Design a cover for the belt drive on the side of a robot's wrist. It keeps spatter, dust and splashes out, and comes off for belt changes. One shape must serve both sides of the wrist, 3,000 a year in all.

Datum: the pivot axis, on the casting's rim face. The rim's outer edge has these corners, in mm with radii: (-51, 88) R66, (-82, -60) R66, (84, -80) R250, (226, -104) R250, (381, -104) R36, (381, 10) R36, (176, 14) R250. A foam seal on it should be pressed to 2 mm.

Three posts with M5 threads end 25 mm above the rim, at (350, -44), (202, -46) and (66, -9).

The large belt wheel, 47 mm in radius, turns at the datum and reaches 19 mm up; its screw head reaches 22.2. The small one is at (308, -62), 14 mm in radius with its belt, and reaches 17.

At 3,000 a year a mould pays for itself, and moulding gives the curved shell in one shot. PC-ABS is tough enough for knocks from fixtures.

The shell is 2.5 mm thick throughout, so it cools evenly. Its edge follows the rim's outline. The walls lean in by 4 degrees, so the part leaves the mould easily, and the mould parts at the rim. A 14 mm radius round the top leaves no sharp edge to catch a hose.

The height is 25.5 mm, which leaves 23 mm inside. With the top resting on the posts, the edge stands 2 mm above the rim, as the seal needs. The posts take the screws' force, so overtightening can't crush the seal. The wheel's screw head keeps 2.8 mm of clearance. Three 5.5 mm holes take the M5 screws and lie in the mould's opening direction, so no slides are needed.

The part in FreeCAD (millimetres):

```python
"""Belt cover. The origin is on the pivot axis at the cover's edge, 2 mm above the rim face; z points away from the casting."""

from math import cos, radians, sin, tan

import FreeCAD as App
import Part
from FreeCAD import Vector

CLEAR = {3: 3.4, 4: 4.5, 5: 5.5, 6: 6.6, 8: 9, 10: 11, 12: 13.5, 20: 22}
FORK_X = (95, 122)  # from the wrist's middle to the casting's inner face and to its rim face
FORK_END_R = 68
WRIST_MOTOR = (308, -62)  # x, y of the small belt wheel, on both sides of the wrist
PLATE_SLOTS = (84, 36)
COVER_X = 149.5
COVER_WALL = 2.5
GASKET_T, GASKET_SQUEEZE = 3, 1
COVER_SCREWS = [(WRIST_MOTOR[0] + PLATE_SLOTS[0] / 2, WRIST_MOTOR[1] + PLATE_SLOTS[1] / 2), (202, -46), (66, -9)]


def polar(r, angle):
    return r * cos(radians(angle)), r * sin(radians(angle))


def shrunk(points, by):
    """The corners of an anticlockwise outline, moved in."""
    spots, moved = [Vector(x, y, 0) for x, y, r in points], []
    for k, at in enumerate(spots):
        r = points[k][2]
        a = Vector(0, 0, 1).cross(at - spots[k - 1]).normalize()
        b = Vector(0, 0, 1).cross(spots[(k + 1) % len(spots)] - at).normalize()
        to = at + (a + b) * (by / (1 + a.dot(b)))
        moved.append((to.x, to.y, r - by if a.cross(b).z > 0 else r + by))
    return moved


def rounded(points, z=0):
    """A closed outline through (u, v, corner radius), at height z."""
    spots, arcs = [Vector(x, y, z) for x, y, r in points], []
    for k, at in enumerate(spots):
        r = points[k][2]
        back = (spots[k - 1] - at).normalize()
        ahead = (spots[(k + 1) % len(spots)] - at).normalize()
        half = back.getAngle(ahead) / 2
        start, end = at + back * (r / tan(half)), at + ahead * (r / tan(half))
        middle = at + (back + ahead).normalize() * (r / sin(half) - r)
        arcs.append((start, middle, end))
    edges = []
    for arc, following in zip(arcs, arcs[1:] + arcs[:1]):
        edges.append(Part.Arc(*arc).toShape())
        edges.append(Part.LineSegment(arc[2], following[0]).toShape())
    return Part.Wire(edges)


def fork_corners(inset=0):
    """The corners of the rim's outer edge, which the cover follows, moved in by the inset."""
    nose = [(*polar(FORK_END_R / cos(radians(48)), angle), FORK_END_R - 2) for angle in (120, 216)]
    return shrunk([*nose, (84, -80, 250), (226, -104, 250), (381, -104, 36), (381, 10, 36), (176, 14, 250)], inset)


def fork_outline(inset=0, z=0):
    return rounded(fork_corners(inset), z)


COVER_H = COVER_X - FORK_X[1] - GASKET_T + GASKET_SQUEEZE


def cover_dome(wall=0):
    height = COVER_H - wall
    draft = height * tan(radians(4))
    dome = Part.makeLoft([fork_outline(wall), fork_outline(wall + draft, height)], True, True)
    top_edges = [e for e in dome.Edges if abs(e.CenterOfMass.z - height) < 0.01]
    return dome.makeFillet(14 - wall, top_edges)


part = cover_dome().cut(cover_dome(COVER_WALL))
for x, y in COVER_SCREWS:
    part = part.cut(Part.makeCylinder(CLEAR[5] / 2, COVER_H, Vector(x, y, 0)))

result = part
Part.show(result)
```
